- Diagonal member of a paddock stand: it ties the upright that carries the scooter to the rear of the floor frame.
- Fixed at each end to one face of a 6 mm steel lug with a 9 mm hole. An M8 bolt goes through each, tightened to 25 Nm on bare, dry faces.
- Holes 233 mm apart along the brace. The two lug faces are turned 33.5° against each other about that line.
- Each hole is 19 mm above the surface of a 32 mm frame tube. The brace leaves the lower tube at 65° and the upper one at 44°.
- Load: 0.5 kN at rest and 1.2 kN while lifting, plus some bending as the frame flexes (estimates).
- The scooter's tyre turns close to the middle part, so keep that slim.
- Gets wet; 3,000 a year.

A tube with its ends pressed flat makes the whole brace from one piece, with no welding. The 32 x 2.5 mm section barely notices the 1.2 kN: 5 MPa. The flat ends work harder, as they also bend when the frame flexes. I estimate up to 280 MPa in the upper one, so the steel is S355, and that end is to be tested.

Pressing shut gives tabs 5 mm thick and about 49 mm wide. They are cropped to 13 mm radius round the hole, which keeps 6 mm to the frame tubes. Each tab is pressed at its own angle, 33.5° apart, so both lie flat on their lugs and bolting up doesn't twist them. Friction under each bolt holds about 3.1 kN, on bare, dry steel. So the brace is powder-coated against the wet, but with both faces of each tab masked round the hole: a coat there would creep and slacken the bolt.

The flat changes to round over 38 mm. A 4 mm vent, 65 mm from the lower hole, opens the inside, which pressing has closed.

CAD program (FreeCAD, mm):

```python
"""Brace, along x: origin midway between the holes, lower hole at -x, lower bolt along z.

The frame's points, which give its length and twist, count from the middle of the stand's axle line: x along the legs, y across, z up.
"""

import FreeCAD as App
import Part
from FreeCAD import Vector
from math import acos, atan2, cos, degrees, hypot, pi, radians, sin, sqrt, tan

TUBE_D, BEND_R = 32, 50
WIDTH = 370  # between the legs' centre lines
LEG_Z = -10.5
CORNER_X = 440
NOSE_X, NOSE_RISE = 555, 47  # the nose is the handle, and stands clear of the floor
VENT_D = 4  # on the lower lug's side, which faces partly down
SLOPE_ANGLE = 13
UPRIGHT_ANGLE = 88
SLOPE_L = 266
BRACE_WALL = 2.5
LOWER_AIM, UPPER_AIM = 125, 104  # where it points at the base's slant and the arm's upright, from their corners
TAB_L, TAB_CROP = 20, 10  # flat and cropped so far behind the hole; the ends are pressed shut, not into forks
TAB_T, TAB_W, TAPER_L = 2 * BRACE_WALL, pi * (TUBE_D - BRACE_WALL) / 2 + BRACE_WALL, 1.2 * TUBE_D
VENT_AT = 65  # from the lower hole
LUG_H = 19
EAR_R, BRACE_HOLE = 13, 9  # of tabs and lugs
EDGE = 0.5  # corner radius of the pressed flat
BUSH_WAIST = 15
TUBE_R = TUBE_D / 2


def toward(angle):
    """A direction in the side view, rising from the legs by this angle."""
    return Vector(cos(radians(angle)), 0, sin(radians(angle)))


BEND_X = sqrt((BEND_R + TUBE_R + BUSH_WAIST / 2) ** 2 - (BEND_R + LEG_Z) ** 2)
CORNER, NOSE = Vector(CORNER_X, -WIDTH / 2, LEG_Z), Vector(NOSE_X, 0, LEG_Z + NOSE_RISE)
RETURN_LEAD = BEND_R / tan(radians(SLOPE_ANGLE / 2))
RETURN_CORNER = Vector(BEND_X - RETURN_LEAD, -WIDTH / 2, LEG_Z)
KNEE = RETURN_CORNER + toward(SLOPE_ANGLE) * (RETURN_LEAD + SLOPE_L)
SLANT = (NOSE - CORNER).normalize()
UPRIGHT = toward(UPRIGHT_ANGLE)
FOOT, TOP = CORNER + SLANT * LOWER_AIM, KNEE + UPRIGHT * UPPER_AIM
BRACE_WAY = (TOP - FOOT).normalize()
LOWER_BOLT, UPPER_BOLT = (along.cross(BRACE_WAY).normalize() for along in (SLANT, UPRIGHT))
TWIST = degrees(atan2(LOWER_BOLT.cross(UPPER_BOLT).dot(BRACE_WAY), LOWER_BOLT.dot(UPPER_BOLT)))
BRACE_START = FOOT + (LOWER_BOLT + UPPER_BOLT).normalize() * (TAB_T / 2 / cos(radians(TWIST / 2)))


def lug_hole(point, along, bolt):
    """How far along the brace's axis the hole of a lug and its tab lies."""
    rise = bolt.cross(along)
    return (point + rise * (TUBE_R + LUG_H) - BRACE_START).dot(rise) / BRACE_WAY.dot(rise)


BRACE_L = lug_hole(TOP, UPRIGHT * -1, UPPER_BOLT) - lug_hole(FOOT, SLANT, LOWER_BOLT)  # hole to hole


def ear_lean(width, depth):
    """The angle at which an ear's flanks run tangent into its crown."""
    return degrees(acos(EAR_R / hypot(depth, width / 2)) - atan2(depth, width / 2))


def pinch(radius, width, height):
    """The run from round tube to flat, along z. The circle is in eight arcs, one for each side and corner of the flat."""
    arcs = [
        Part.makeCircle(radius, Vector(0, 0, 0), Vector(0, 0, 1), side + start, side + start + size)
        for side in range(0, 360, 90)
        for start, size in ((-1, 2), (1, 88))
    ]
    x, y, r = width / 2, height / 2, min(EDGE, height / 3)
    centres = [(x - r, y - r), (r - x, y - r), (r - x, r - y), (x - r, r - y)]
    corners = [
        Part.makeCircle(r, Vector(cx, cy, TAPER_L), Vector(0, 0, 1), 90 * i, 90 * i + 90)
        for i, (cx, cy) in enumerate(centres)
    ]
    flat = []
    for i, corner in enumerate(corners):
        flat += [Part.makeLine(corners[i - 1].Vertexes[-1].Point, corner.Vertexes[0].Point), corner]
    return Part.makeLoft([Part.Wire(arcs), Part.Wire(flat)], True, True)


root, bore = BRACE_L / 2 - TAB_L, TUBE_R - BRACE_WALL
outside, inside = pinch(TUBE_R, TAB_W, TAB_T), pinch(bore, TAB_W - TAB_T, 0.3)
taper = outside.cut(inside)
taper.Placement = App.Placement(Vector(root - TAPER_L, 0, 0), App.Rotation(Vector(1, 1, 1), 120))

lean = radians(ear_lean(TAB_W, TAB_CROP))
crown_x, crown_y = EAR_R * cos(lean), EAR_R * sin(lean)
sides = Part.makePolygon([
    Vector(crown_y, crown_x, 0),
    Vector(-TAB_CROP, TAB_W / 2, 0),
    Vector(-TAB_L, TAB_W / 2, 0),
    Vector(-TAB_L, -TAB_W / 2, 0),
    Vector(-TAB_CROP, -TAB_W / 2, 0),
    Vector(crown_y, -crown_x, 0),
])
crown = Part.Arc(Vector(crown_y, -crown_x, 0), Vector(EAR_R, 0, 0), Vector(crown_y, crown_x, 0)).toShape()
tab = Part.Face(Part.Wire(sides.Edges + [crown])).extrude(Vector(0, 0, TAB_T))
tab = tab.cut(Part.makeCylinder(BRACE_HOLE / 2, TAB_T))
end = taper.fuse(tab.translated(Vector(BRACE_L / 2, 0, -TAB_T / 2)))

vent = Part.makeCylinder(VENT_D / 2, TUBE_D, Vector(VENT_AT - BRACE_L / 2, 0, 0), Vector(0, 0, -1))
tube_start, tube_l = Vector(TAPER_L - root, 0, 0), 2 * (root - TAPER_L)
tube = Part.makeCylinder(TUBE_R, tube_l, tube_start, Vector(1, 0, 0)).cut(
    Part.makeCylinder(bore, tube_l, tube_start, Vector(1, 0, 0))
)
brace = tube.multiFuse([
    end.rotated(Vector(0, 0, 0), Vector(0, 0, 1), 180),
    end.rotated(Vector(0, 0, 0), Vector(1, 0, 0), TWIST),
]).cut(vent)

result = brace
Part.show(result)
```
